Design the lower jaw of a 600 V outdoor cable clamp, 200,000 a year. Datum: bolt axis at the joint face; x along the cables, depths downward, mm.

- Cables at y ±16.5. A rubber seal, 28.8 x 46.6, beds in cradles of radius 6.3, 6 deep.
- Two blades, 2.5 thick, at x ±10.5. Their backs lie 14 deep to y ±7, 11 at ±16.5 and 7 at ±21.5.
- M8 flange nut (DIN 6923), flange face 19 deep, pulled upward with 9 to 15 kN. The bolt's tip may reach 34.5 deep.
- Spring, 10 diameter, seated 8 deep. Keep 9 creepage from it to the blades.
- Upper jaw: flat tongues at x ±15.7, and a bolt sleeve 11.2 wide in x.
- A breakaway lug, 14 wide, underside 1.2 above the face, root at y −29, tip at −19.5. Support it near the root against 400 N; once broken it must slide clear of the cable.
- A 17 mm open spanner holds the jaw against 18.1 N m. Rain gets in.

Insulation at 600 V and a steady bolt load point to flame-retardant, glass-filled polyamide, injection moulded. The nut is moulded in. Its 17.9 mm flange is wider than the 17 mm stub, so it could not be pushed in from below. It bears on π/4 x (17.9² − 8.4²) = 196 mm², or 46 MPa at 9 kN and 76 MPa at 15 kN. Damp PA6 with 30% glass stands roughly 100 MPa for a short time, so the seat holds at first, but at 15 kN it has little margin and will creep. Heat cycling must show how much of the bolt's pull is left.

The hexagonal stub is 13.5 mm long and surrounds the bolt's tip. The body is 31 mm long, so it slides between the tongues. Its back is notched into ribs, and the space between the blades is cored.

Two fences, 4.2 mm above the face, lengthen the creepage path between blades and spring. They leave room for the sleeve between them. Two drains let rain out through the back.

For the lug, two ledges stand out to y −26.1, each with a 0.8 mm land. Behind the land they fall at 40° into a dip in the wall, so the broken lug slides down out of the cable's way.

The part in CadQuery (millimetres):

```python
"""Lower jaw, modelled upside down: z is the depth below the joint face, and what stands above the face has negative z."""

from math import cos, radians, tan
import cadquery as cq

DRAFT = 0.5
PRESS = 0.08  # interference of a fit in plastic
CHANNEL_Y = 16.5
CRADLE_R, CRADLE_DEPTH = 6.3, 6
WALL = 3
BOLT_HOLE = 8.4
POCKET_W, POCKET_Y = 13.6, 6.5  # coring between the blades
NOTCH_W, NOTCH_PITCH = 4.2, 6.5
BLADE_T, BLADE_X = 2.5, 10.5
TEETH = 4
TOOTH_PITCH = 2.5
BLADE_Y = CHANNEL_Y + TEETH * TOOTH_PITCH / 2
GROOVE_DEPTH = 14
BLADE_BACK = [(BLADE_Y, 7), (16.5, 11), (7, GROOVE_DEPTH)]
SEAL_WINDOW = (14.6, 39)
LOWER_FACE = 34.5  # above the stub's end
LOWER_X, LOWER_Y, LOWER_PARTING, LOWER_R = 15.5, 24, 7, 1.5
HEEL_Y, HEEL_Z, HEEL_R = 18.5, 17.5, 3
ROOT_X, ROOT_Y, STUB_ROOT = 11.6, 9.5, 21
STUB_AF = 17  # at its root, for a 17 mm spanner
STUB_BORE = 10
LOWER_NOTCHES = [(11.2, 18), (8.6, 17.5), (8.6, 15.5)]  # inner end and floor, from the middle outward
NUT_SEAT, BOSS_R, SPRING_SEAT = 19, 11, 8  # the nut's flange, and the boss that is moulded round it
FENCE_X, FENCE_T, FENCE_H = 6.6, 1.2, 4.2  # two fences keep 9 mm of creepage between blades and spring
LOWER_FLOOR, DRAIN_Y, DRAIN = 16, 12.6, (5, 2.4)
LOWER_ROOF = [(21.3, LOWER_PARTING), (16.5, 15), (14.2, LOWER_FLOOR), (POCKET_Y, LOWER_FLOOR)]  # of the coring
LEDGE, LEDGE_X, LEDGE_Y, LEDGE_W, LEDGE_LAND = 1.2, 6.8, 26.1, 4.8, 0.8
LEDGE_SLOPE, WALL_DIP = 40, 1.2  # the ledges slope into a dip in the wall at -y, where the cable tips the broken lug
SHUT_OFF = 3  # draft of their sides, along which the mould parts
CROWN = 20
NUT_AF, NUT_H, NUT_FLANGE_D, NUT_FLANGE_T, NUT_CONE = 13, 8, 17.9, 1.2, 1.1
NUT_PLACE = cq.Location(cq.Plane((0, 0, NUT_SEAT), (0, 1, 0), (0, 0, -1)))  # in the lower jaw, with its flats toward the blades


def lean(height):
    return abs(height) * tan(radians(DRAFT))


def mirrored(half):
    """A whole outline from its right half."""
    return half + [(-u, v) for u, v in reversed(half)]


def across(points, half_width):
    """An outline of (y, z) points, extruded along x to both sides of the middle."""
    return cq.Workplane("YZ", origin=(-half_width, 0, 0)).polyline(points).close().extrude(2 * half_width)


def hexagon(flats, z=0):
    """A hexagon of the given width across flats, with a corner on +x."""
    return cq.Workplane("XY", origin=(0, 0, z)).polygon(6, flats / cos(radians(30)))


def drafted(width, depth, z0, z1, x=0, y=0, widen=False, corner=0):
    """A block that is width x depth at z0, and narrows or widens by the draft toward z1."""
    if widen:
        return drafted(width + 2 * lean(z1 - z0), depth + 2 * lean(z1 - z0), z1, z0, x, y, corner=corner)
    outline = cq.Sketch().rect(width, depth)
    if corner:
        outline = outline.vertices().fillet(corner)
    plane = cq.Plane(origin=(x, y, z0), xDir=(1, 0, 0), normal=(0, 0, z1 - z0))
    return cq.Workplane(plane).placeSketch(outline).extrude(abs(z1 - z0), taper=DRAFT)


def cradles():
    """The two cable cradles in a jaw's face, along x."""
    return (
        cq.Workplane("YZ", origin=(-LOWER_X - 1, 0, 0))
        .pushPoints([(-CHANNEL_Y, CRADLE_DEPTH - CRADLE_R), (CHANNEL_Y, CRADLE_DEPTH - CRADLE_R)])
        .circle(CRADLE_R)
        .extrude(2 * (LOWER_X + 1))
    )


def grooves():
    """A jaw's two blade grooves: tight at the floor, which the blade's back bears on."""
    slots = drafted(BLADE_T - PRESS, 4 * BLADE_Y, GROOVE_DEPTH, 0, BLADE_X, widen=True).mirror("YZ", union=True)
    outline = mirrored([(BLADE_Y + lean(GROOVE_DEPTH), 0), *BLADE_BACK])
    return across(outline, BLADE_X + BLADE_T).intersect(slots)


def pockets(roof, boss):
    """The coring between a jaw's blades, under a roof of (y, z) points and round the bolt's boss."""
    end_y, end_z = roof[0]
    outline = [(end_y + lean(end_z), 0), *roof, (roof[-1][0] - lean(roof[-1][1]), 0)]
    return (
        across(outline, POCKET_W)
        .intersect(drafted(POCKET_W, 4 * BLADE_Y, 0, CROWN))
        .mirror("XZ", union=True)
        .cut(boss)
    )


def notches(sizes):
    """Six notches down each edge of a jaw's back, which leave ribs over the blades."""
    return [
        drafted(2 * x, NOTCH_W, floor, CROWN + 1, side * 2 * x, end * (k + 0.5) * NOTCH_PITCH, widen=True, corner=1)
        for k, (x, floor) in enumerate(sizes) for side in (-1, 1) for end in (-1, 1)
    ]


def ledge_sides():
    """The room between the sides of the lower jaw's two ledges, along y."""
    top = LEDGE_W / 2
    bottom = top - (LOWER_PARTING + LEDGE) * tan(radians(SHUT_OFF))
    return (
        cq.Workplane("XZ")
        .polyline([
            (LEDGE_X - bottom, -LEDGE), (LEDGE_X + bottom, -LEDGE),
            (LEDGE_X + top, LOWER_PARTING), (LEDGE_X - top, LOWER_PARTING),
        ])
        .close()
        .extrude(LEDGE_Y + 1)
        .mirror("YZ", union=True)
    )


def nut_body():
    flange = (
        cq.Workplane("XZ")
        .polyline([
            (0, 0), (NUT_FLANGE_D / 2, 0), (NUT_FLANGE_D / 2, NUT_FLANGE_T),
            (NUT_AF / 2 - 0.1, NUT_FLANGE_T + NUT_CONE), (0, NUT_FLANGE_T + NUT_CONE),
        ])
        .close()
        .revolve(360, (0, 0, 0), (0, 1, 0))
    )
    return hexagon(NUT_AF).extrude(NUT_H).union(flange)


foot_y = LEDGE_LAND + (LEDGE + WALL_DIP) / tan(radians(LEDGE_SLOPE)) - LEDGE_Y
ledges = across(
    [
        (-LEDGE_Y, 0), (-LEDGE_Y, -LEDGE), (LEDGE_LAND - LEDGE_Y, -LEDGE), (foot_y, WALL_DIP),
        (foot_y, LOWER_PARTING), (-LOWER_Y, LOWER_PARTING),
    ],
    LOWER_X,
).intersect(ledge_sides())

# the back tapers both ways from the parting, and the walls stand on it
back = (
    cq.Workplane("XZ", origin=(0, LOWER_Y + 1, 0))
    .polyline(mirrored([(LOWER_X, LOWER_PARTING), (ROOT_X, STUB_ROOT + 1)]))
    .close()
    .extrude(2 * (LOWER_Y + 1))
)
jaw = (
    across(mirrored([(LOWER_Y, LOWER_PARTING), (HEEL_Y, HEEL_Z), (ROOT_Y, STUB_ROOT)]), LOWER_X + 1)
    .edges("|X").edges(">>Z[1]").fillet(HEEL_R)
    .intersect(back)
)
jaw = (
    jaw.edges()
    .filter(lambda e: abs(e.Center().x) > ROOT_X - 1 and abs(e.Center().y) > ROOT_Y + 1)
    .fillet(LOWER_R)
)
jaw = (
    jaw.union(drafted(2 * LOWER_X, 2 * LOWER_Y, LOWER_PARTING, 0, corner=LOWER_R))
    .cut(drafted(SEAL_WINDOW[0], 2 * WALL, WALL_DIP, 0, y=-LOWER_Y, widen=True))
    .union(ledges)
    .cut(cradles())
)
for notch in notches(LOWER_NOTCHES):
    jaw = jaw.cut(notch)
jaw = jaw.cut(grooves())

# the coring runs through over the nut's boss, between two fences, and drains at each end
boss = cq.Workplane(obj=cq.Solid.makeCone(BOSS_R, BOSS_R + lean(STUB_ROOT), STUB_ROOT, cq.Vector(0, 0, SPRING_SEAT)))
jaw = jaw.cut(pockets(LOWER_ROOF, boss))
jaw = jaw.cut(drafted(2 * FENCE_X - FENCE_T, 2 * DRAIN_Y, 0, SPRING_SEAT))
for x in (-FENCE_X, FENCE_X):
    jaw = jaw.union(drafted(FENCE_T, 2 * (POCKET_Y - lean(LOWER_FLOOR)), 0, -FENCE_H, x))
for y in (-DRAIN_Y, DRAIN_Y):
    jaw = jaw.cut(drafted(*DRAIN, LOWER_FLOOR, STUB_ROOT, y=y, widen=True, corner=1))

# stub, and the room of the nut, which is moulded in with its flange toward the stub
stub = hexagon(STUB_AF + 2 * lean(STUB_ROOT - HEEL_Z), HEEL_Z).extrude(LOWER_FACE - HEEL_Z, taper=DRAFT)
jaw = jaw.union(stub).cut(cq.Workplane(obj=nut_body().val().moved(NUT_PLACE)))
for diameter, z0, z1 in ((STUB_BORE, NUT_SEAT, LOWER_FACE), (BOLT_HOLE, NUT_SEAT - NUT_H, SPRING_SEAT)):
    bore = cq.Solid.makeCone(
        diameter / 2, diameter / 2 + lean(z1 - z0), abs(z1 - z0), cq.Vector(0, 0, z0), cq.Vector(0, 0, z1 - z0)
    )
    jaw = jaw.cut(cq.Workplane(obj=bore))

result = jaw
```
